Inside a 25 g robot head, this part nods on two 1.5 mm steel pins that stick out of a 12.7 mm wide neck to 8 mm either side, and carries a gearmotor whose mesh pushes with 4 N; 50,000 a year. From the pitch axis and the middle plane, the motor's shaft lies 9.16 mm ahead and 1.6 mm up, its face 3.3 mm to the right with 1 mm dowel holes 3.5 mm and screw ears 6 mm above and below, and its 9 mm body points left. The main board's back is 17 mm ahead, with screws 15.8 mm to either side and 1.1 mm up; the lower shell's posts end 2.7 mm down, 1.6 mm ahead and 11.6 mm to either side; and the upper shell's four loops catch 1.7 mm up, 8 mm out (1 mm ahead) and 18.2 mm out (14.8 ahead). An angle sensor round the pivot, 4.2 to 6.4 mm to the left, has a square end 9 mm wide that reaches 5 mm up, and its case must not turn in the head. The neck's flat cable latches into a socket on the main board's back, 10.9 mm up in the middle.

Gear centres decide this part: pivot and motor must keep their 9.3 mm distance, so one stiff piece holds both. Glass-filled PBT creeps little and takes thread-forming screws.

Two cheeks 1.5 mm thick straddle the neck with about 0.17 mm of play each side, and have 1.6 mm bores for the pins. A front beam 1.3 mm thick and 18.6 mm high ties them together. The motor enters through a window in the left cheek and seats against two blocks, whose moulded dowels set the mesh without adjustment.

Wings on the beam carry the outer catches and two bosses for the main board, and two feet meet the lower shell's posts. The catches have square undersides, so a pull doesn't open them. A notch in the beam's top leaves room for the latch of the cable's socket, and a small rib on the left cheek can stop a sensor from turning.

The mould opens fore and aft, so the cheeks thicken slightly towards the beam. Openings in the beam let the tool reach the front of the dowels. Side cores from left and right form the pin bores, the motor's window and screw holes, and the inner catches, which lie behind the wings; cores from below form the holes in the feet.

The part in build123d (millimetres):

```python
"""Head frame. Two cheeks on a front beam, whose wings carry the main board.
The pitch axis lies at x = 0, z = 58.5 and the middle plane at y = 0; +x points ahead, +y left and +z up."""

import math
from build123d import *

DRAFT = 0.6
FIT = 0.1
LEAD_IN = 0.3
SCREW_PILOT = 1.1
SCREW_CLEAR = 1.6
BOSS_D = 3
HEAD_BARB = 0.7
GEARBOX_D = 9
EAR_AT = 6
EAR_W = 3
DOWEL_AT, DOWEL_D, DOWEL_L = 3.5, 1, 0.8  # two holes in the gearmotor's face locate it
SENSOR_TAIL = 5
FINE = 0.3
PINION_TEETH = 14
SECTOR_TEETH = 48
NECK_CENTRES = FINE * (PINION_TEETH + SECTOR_TEETH) / 2
PITCH_Z = 58.5
PITCH_PIN_D = 1.5
CHEEK_IN, CHEEK_OUT, CHEEK_REAR, BEAM_X, BEAM_Z = 6.5, 8, -2.8, (14.1, 15.4), (50.9, 69.5)
FLEX_NOTCH_W, FLEX_NOTCH_Z = 6, 65.5  # in the beam, for the latch of the neck's cable
WING_Y, WING_Z, FOOT_AT, FOOT_Z = 18.2, (57.4, 62), (1.6, 11.6), (55.8, 56.7)
HEAD_CATCH_Z, CHEEK_CATCH_X = (60.2, 61.8), (0.2, 1.8)
PITCH_MOTOR_ANGLE, PITCH_MOTOR_Y = 10, -3.3
MAIN_BOARD_X = 17
MAIN_SCREW_AT = (15.8, 59.6)


def polar(r, degrees):
    return r * math.cos(math.radians(degrees)), r * math.sin(math.radians(degrees))


def both(u, v):
    """A place and its twin across the robot's middle."""
    return (u, v), (u, -v)


PITCH_MOTOR_X, PITCH_MOTOR_Z = Vector(polar(NECK_CENTRES, PITCH_MOTOR_ANGLE)).X, PITCH_Z + Vector(polar(NECK_CENTRES, PITCH_MOTOR_ANGLE)).Y
PITCH_EARS = [(PITCH_MOTOR_X, PITCH_MOTOR_Z + s * EAR_AT) for s in (1, -1)]
PITCH_DOWELS = [(PITCH_MOTOR_X, PITCH_MOTOR_Z + s * DOWEL_AT) for s in (1, -1)]
MAIN_SCREWS = [(s * MAIN_SCREW_AT[0], MAIN_SCREW_AT[1]) for s in (1, -1)]
CUT, KEEP = Mode.SUBTRACT, Mode.INTERSECT


def point(axis, place, level):
    u, v = place
    return Vector({"x": (level, u, v), "y": (u, level, v), "z": (u, v, level)}[axis])


def pins(axis, places, d, tip, root, draft=0.0):
    """Round bosses or core pins, d across at the tip and growing by the draft toward the root."""
    length = abs(root - tip)
    planes = [Plane(point(axis, p, tip), z_dir=point(axis, (0, 0), root - tip)) for p in places]
    grown = d / 2 + length * math.tan(math.radians(draft))
    return [Solid.make_cone(d / 2, grown, length, p) if draft else Solid.make_cylinder(d / 2, length, p) for p in planes]


def rib(axis, u, v, tip, root, draft=DRAFT):
    """A rib or pocket that spans u by v at its tip and grows by the draft toward its root."""
    ends = []
    for level, more in ((tip, 0), (root, abs(root - tip) * math.tan(math.radians(draft)))):
        u0, u1, v0, v1 = min(u) - more, max(u) + more, min(v) - more, max(v) + more
        ends.append(Wire.make_polygon([point(axis, p, level) for p in ((u0, v0), (u1, v0), (u1, v1), (u0, v1))]))
    return Solid.make_loft(ends, ruled=True)


def block(x, y, z):
    return Solid.make_box(abs(x[1] - x[0]), abs(y[1] - y[0]), abs(z[1] - z[0]), Plane((min(x), min(y), min(z))))


def prism(axis, corners, start, end):
    return Solid.extrude(Face(Wire.make_polygon([point(axis, p, start) for p in corners])), point(axis, (0, 0), end - start))


def about(middle, size):
    return middle - size / 2, middle + size / 2


def barb(heel, toe, high):
    """A catch's section, (along, out): a square face that holds, a land, and a long lead-in."""
    return (heel, 0), (heel, high), (heel + 0.25, high), (toe, 0)


def dowels(places, face):
    """Pointed pins along +y for the holes in a gearmotor's face."""
    d = DOWEL_D - 0.03
    return pins("y", places, d, face - 0.2, face + DOWEL_L - LEAD_IN) + pins("y", places, d - 0.3, face + DOWEL_L, face + DOWEL_L - LEAD_IN, math.degrees(math.atan(0.15 / LEAD_IN)))


HEAD_LOOPS = ((CHEEK_CATCH_X, CHEEK_OUT), (BEAM_X, WING_Y))


def motor_window():
    """The pitch gearmotor goes in through the left cheek."""
    with BuildPart() as window:
        with BuildSketch(Plane.XZ.offset(-5)):
            with Locations((PITCH_MOTOR_X, PITCH_MOTOR_Z)):
                Circle(GEARBOX_D / 2 + 0.15)
                SlotCenterToCenter(2 * EAR_AT, EAR_W + 0.3, rotation=90)
        extrude(amount=-4)
    return window.part


def dowel_windows():
    """Openings in the beam, through which the mould reaches the front of the dowels."""
    return [rib("x", (PITCH_MOTOR_Y - 0.1, PITCH_MOTOR_Y + DOWEL_L + 0.4), about(z, DOWEL_D + 0.6), x, BEAM_X[1] + 0.1) for x, z in PITCH_DOWELS]


rear, beam = CHEEK_REAR, BEAM_X[0]
profile = ((BEAM_X[1], BEAM_Z[0]), (7.5, BEAM_Z[0] + 0.3), (3.5, 54.2), (rear, 55.4), (rear, 64.6), (1.5, 64.8), (6.5, BEAM_Z[1] - 0.3), (BEAM_X[1], BEAM_Z[1]))
with BuildPart() as frame:
    for side in (1, -1):
        add(prism("z", [(rear, side * (CHEEK_IN + 0.05)), (beam, side * (CHEEK_IN - 0.12)), (beam, side * CHEEK_OUT), (rear, side * CHEEK_OUT)], 45, 75))
    add(block(BEAM_X, about(0, 2 * CHEEK_OUT), (45, 75)))
    add(rib("x", (CHEEK_IN - 1, CHEEK_IN + 1), (PITCH_Z + SENSOR_TAIL + 0.1, PITCH_Z + SENSOR_TAIL + 0.9), rear, beam, 0.5))  # keeps the sensor from turning
    for s in (1, -1):  # the gearmotor's seats
        add(rib("x", (-CHEEK_IN - 1, PITCH_MOTOR_Y - 0.05), [PITCH_MOTOR_Z + s * v for v in (DOWEL_AT - 0.7, EAR_AT + BOSS_D / 2 - 0.05)], PITCH_MOTOR_X - BOSS_D / 2, beam))
    add(dowel_windows(), mode=CUT)
    add(dowels(PITCH_DOWELS, PITCH_MOTOR_Y))
    add(block(about(sum(BEAM_X) / 2, 2), about(0, FLEX_NOTCH_W), (FLEX_NOTCH_Z, 75)), mode=CUT)
    add(prism("y", profile, -10, 10), mode=KEEP)
    for side in (1, -1):
        add(rib("y", (BEAM_X[0] + 0.11, BEAM_X[1] - 0.11), (WING_Z[0] + 0.1, WING_Z[1]), side * WING_Y, side * CHEEK_OUT))
        add(rib("y", about(FOOT_AT[0], 3.6), (FOOT_Z[0] + 0.02, FOOT_Z[1] - 0.02), side * (FOOT_AT[1] + 1.8), side * (CHEEK_OUT - 0.5)))
        for span, y in HEAD_LOOPS:  # catches of the upper shell
            add(prism("x", [(side * (y + out), z) for z, out in barb(*HEAD_CATCH_Z, HEAD_BARB + 0.15)], span[0] + 0.11, span[1] - 0.11))
    add(pins("x", MAIN_SCREWS, BOSS_D, MAIN_BOARD_X, BEAM_X[1] - 0.3))
    add(motor_window(), mode=CUT)
    add(pins("y", [(0, PITCH_Z)], PITCH_PIN_D + FIT, -9, 9) + pins("y", PITCH_EARS, SCREW_PILOT, -9, 0), mode=CUT)
    add(pins("x", MAIN_SCREWS, SCREW_PILOT, beam - 0.5, MAIN_BOARD_X) + pins("z", both(*FOOT_AT), SCREW_CLEAR, FOOT_Z[0] - 1, FOOT_Z[1] + 1), mode=CUT)

result = frame.part
```
